One side of the fork that holds a cinema camera in a drone's gimbal. This side carries the tilt motor.

Sideways distances are from the fork's middle plane, lengths back from the tilt axis. The motor is 62 mm across, with its front face at 132 mm and four M3 threads on a 56 mm circle. Its 46 mm output flange points inward. The bracket it turns has its outer face at 123 mm and must swing freely.

At the rear the arm meets the end of a cross bar, 46 mm tall and 16 mm thick, lying 158 to 174 mm back with its end face at 128 mm. The bar has M4 threads 166 mm back, 13 mm above and below the axis. A 2.6 mm lead comes out of the bar 162 mm back, on the axis.

At 1 g sideways the arm takes 90 N along the tilt axis. It flies outdoors, so weight counts. Twenty a year.

I mill the arm from 6061-T6, 14 mm thick and 46 mm tall like the bar. Its inner face lies at 126 mm, which leaves the swinging bracket 3 mm. The heads of the motor's four M3 screws stand in that gap, so they must be button heads: these are 1.65 mm high and leave 1.35 mm. Cap heads, 3 mm high, would rub on the bracket.

The motor sits in a 62.1 mm pocket, 8 mm deep, so 6 mm of floor is left under its front face. A 48 mm hole passes the flange. The end grows to a 70 mm ring, 4 mm thick round the motor.

The side load bends the arm across its thin direction. I therefore take weight from the middle and keep the rims: a recess 8 mm deep and six slots remove about 95 g. At the rear slots the stress is 90 N × 149 mm / 410 mm³ = 33 MPa.

A 2 mm rebate fits over the bar's end, so its edge, and not the screws, keeps the arm square. The two M4 heads are sunk 4.5 mm, and a 6 mm hole leaves room for a rubber bush round the lead.

CAD program (CadQuery, mm):

```python
"""Yoke motor arm."""

import cadquery as cq

CLEAR = {2.5: 2.9, 3: 3.4, 4: 4.5, 5: 5.5, 6: 6.6}
SINK_D = 8  # counterbore for an M4 cap screw
LEAD_IN = 0.5
HOUSING_D, HOUSING_L, HOUSING_BOLTS = 62, 41, 56
FLANGE_Z = (42, 50)
WIRE_HOLE = 6
LINK_WALL, LINK_HOLE, RING_D, PLAY = 6, 48, 70, 0.1
COLUMN_Y = 135
TILT_REACH = 193
TILT_Y = COLUMN_Y - TILT_REACH
YOKE_EDGE = 1.5
YOKE_H = 46
YOKE_T = 14
BAR_T = 16
BOSS_T = 16
REBATE = 2
YOKE_FACE_Y = COLUMN_Y + LINK_WALL - (FLANGE_Z[1] - HOUSING_L)
YOKE_L = YOKE_FACE_Y - BOSS_T - TILT_Y
YOKE_BOLT, YOKE_RECESS, YOKE_SLOT, YOKE_SLOT_X, YOKE_SLOT_Y = 13, 8, (26, 9), (40, 72, 104, 136), 8.5
CHANNEL = 36

YOKE_BOLTS = [(YOKE_L - BAR_T / 2, s * YOKE_BOLT) for s in (-1, 1)]
YOKE_PORT = (YOKE_L - BAR_T + 4, 0)
HOUSING_SEAT = HOUSING_D + PLAY


def motor_seat(arm):
    """The pocket, shaft hole and screw holes by which the arm carries the motor."""
    seat = (
        cq.Workplane("XZ")
        .polyline([
            (0, 0),
            (LINK_HOLE / 2, 0),
            (LINK_HOLE / 2, LINK_WALL),
            (HOUSING_SEAT / 2, LINK_WALL),
            (HOUSING_SEAT / 2, YOKE_T - LEAD_IN),
            (HOUSING_SEAT / 2 + LEAD_IN, YOKE_T),
            (0, YOKE_T),
        ])
        .close()
        .revolve(360, (0, 0), (0, 1))
    )
    return (
        arm.cut(seat)
        .faces(">Z").workplane(origin=(0, 0, 0))
        .polarArray(HOUSING_BOLTS / 2, 45, 360, 4)
        .hole(CLEAR[3])
    )


YOKE_SINK = 4.5


def yoke_arm(end_d, slots):
    """x from the tilt axis back to the yoke bar; the inner face lies on z = 0, the outer one toward +z."""
    bar = cq.Workplane("XY").box(YOKE_L, YOKE_H, YOKE_T, centered=(False, True, False))
    arm = cq.Workplane("XY").circle(end_d / 2).extrude(YOKE_T).union(bar)
    arm = arm.edges("|Z").edges(">X").fillet(2)
    arm = arm.edges("|Z").edges("<X").fillet(12)
    arm = arm.faces(">Z").edges().chamfer(YOKE_EDGE)

    channel = (
        cq.Sketch()
        .rect(slots[-1] - slots[0] + YOKE_SLOT[0] + 8, CHANNEL)
        .vertices()
        .fillet(8)
    )
    arm = (
        arm.faces(">Z").workplane(origin=((slots[0] + slots[-1]) / 2, 0, 0))
        .placeSketch(channel)
        .cutBlind(-YOKE_RECESS)
    )
    arm = (
        arm.faces(">Z").workplane(origin=(0, 0, 0))
        .pushPoints([(x, y) for x in slots for y in (-YOKE_SLOT_Y, YOKE_SLOT_Y)])
        .slot2D(*YOKE_SLOT)
        .cutThruAll()
    )

    rebate = (
        cq.Workplane("XY")
        .box(BAR_T + PLAY, YOKE_H, REBATE, centered=(False, True, False))
        .translate((YOKE_L - BAR_T - PLAY, 0, 0))
    )
    arm = arm.cut(rebate)
    arm = (
        arm.faces(">Z").workplane(origin=(0, 0, 0))
        .pushPoints(YOKE_BOLTS)
        .cboreHole(CLEAR[4], SINK_D, YOKE_SINK)
    )
    return (
        arm.faces(">Z").workplane(origin=(0, 0, 0))
        .pushPoints([YOKE_PORT])
        .hole(WIRE_HOLE)
    )


plain = yoke_arm(RING_D, YOKE_SLOT_X[1:])
result = motor_seat(plain)
```
